Inside an optical module, three 0.25 mm fibres with spare length for repeated splicing must lie coiled, never bent tighter than 30 mm across. Positions are in mm from the module's mid-plane, rear edge and underside: the room has its floor at z 1.2, side walls at x ±17.4 (with recesses out to x ±18 at y 71.3, from z 4.2 to 5.3) and a rounded rear wall at y 50.3, and is free to y 98.3; a screw boss narrows it to x 15.7 at y 75.4, and a pedestal and a second boss stand inside x -11.5 to 11.8 between y 69 and 86. From above, a laser hangs down to z 5, and reaches out to x 15.3 between y 64.7 and 67.5. Two 1.25 diameter holes in the shell above, at (±17.1, 71.3), are there to hold the piece, and the closed shell keeps it from dropping. Operators lay the fibres in by hand. The case reaches 70 °C, and 20,000 are needed.

An open ring leaves its middle free for the pedestal and boss. It is made of two half circles of 15.3 inner radius and two 14.6 straights, on which the splices can lie. A fibre against the wall runs at 15.15 radius, 30.3 across, and one lap stores 124. The ring sits 0.9 off the mid-plane, because centred its outside would reach x 16.3 and hit the screw boss; shifted, it ends at 15.4.

The 1 mm wall is 3 high. Fibres tuck behind fingers that reach 2 inward: six low ones, which are also the feet, and four high ones. No high finger stands over a low one, so a plain two-part mould forms them without slides.

It is moulded in flame-retardant polycarbonate. Two ears carry 1.3 pegs, a 0.05 press in the holes, so assembly needs no screws.

CAD program (CadQuery, mm):

```python
"""Fibre tray. An open ring; the fibres are tucked behind fingers on its two faces by turns. The lower ones are its feet."""

import cadquery as cq

GAP = 0.1  # play under the feet and the ears
SIDES = (-1, 1)
RIM = 4.2
FLOOR = 1.2
TRAY_PEGS = [(-17.1, 71.3), (17.1, 71.3)]
TRAY_X, TRAY_Y, TRAY_R, TRAY_T, TRAY_Z = -0.9, (67, 81.6), 15.3, 1, (1.6, 4.6)
TRAY_FINGER, TRAY_EAR, TRAY_PEG = (2, 2.5), (17.85, 2.4), (1.3, 3)
TRAY_FOOT, EAR_Z = FLOOR + GAP, RIM + GAP


def block(x0, x1, y0, y1, z0, z1):
    """A box between three pairs of coordinates."""
    center = ((x0 + x1) / 2, (y0 + y1) / 2, (z0 + z1) / 2)
    return cq.Workplane("XY", origin=center).box(abs(x1 - x0), abs(y1 - y0), abs(z1 - z0))


def tray_fingers(z, first, count):
    """Fingers a quarter turn apart, on both ends of the tray."""
    reach, width = TRAY_FINGER
    fingers = cq.Workplane("XY")
    for y, turn in zip(TRAY_Y, (180, 0)):
        fingers = fingers.union(
            cq.Workplane("XY", origin=(TRAY_X, y, z))
            .polarArray(TRAY_R + (TRAY_T / 2 - reach) / 2, turn + first, 90, count, fill=False)
            .rect(reach + TRAY_T / 2, width)
            .extrude(TRAY_T)
        )
    return fingers


length = TRAY_Y[1] - TRAY_Y[0]
outer, inner = 2 * (TRAY_R + TRAY_T), 2 * TRAY_R
tray = (
    cq.Workplane("XY", origin=(TRAY_X, sum(TRAY_Y) / 2, TRAY_Z[0]))
    .slot2D(length + outer, outer, 90)
    .slot2D(length + inner, inner, 90)
    .extrude(TRAY_Z[1] - TRAY_Z[0])
)
for z, first, count in (TRAY_FOOT, 0, 3), (TRAY_Z[1] - TRAY_T, 45, 2):
    tray = tray.union(tray_fingers(z, first, count))

# Ears, whose pegs are pressed into the shell above
for s, (x, y) in zip(SIDES, TRAY_PEGS):
    ear = block(TRAY_X + s * TRAY_R, s * TRAY_EAR[0], y - TRAY_EAR[1] / 2, y + TRAY_EAR[1] / 2, EAR_Z, EAR_Z + TRAY_T)
    peg = cq.Workplane("XY", origin=(x, y, EAR_Z + TRAY_T)).circle(TRAY_PEG[0] / 2).extrude(TRAY_PEG[1])
    tray = tray.union(ear).union(peg)

result = tray.faces(">Z").edges().chamfer(2 * GAP)
```
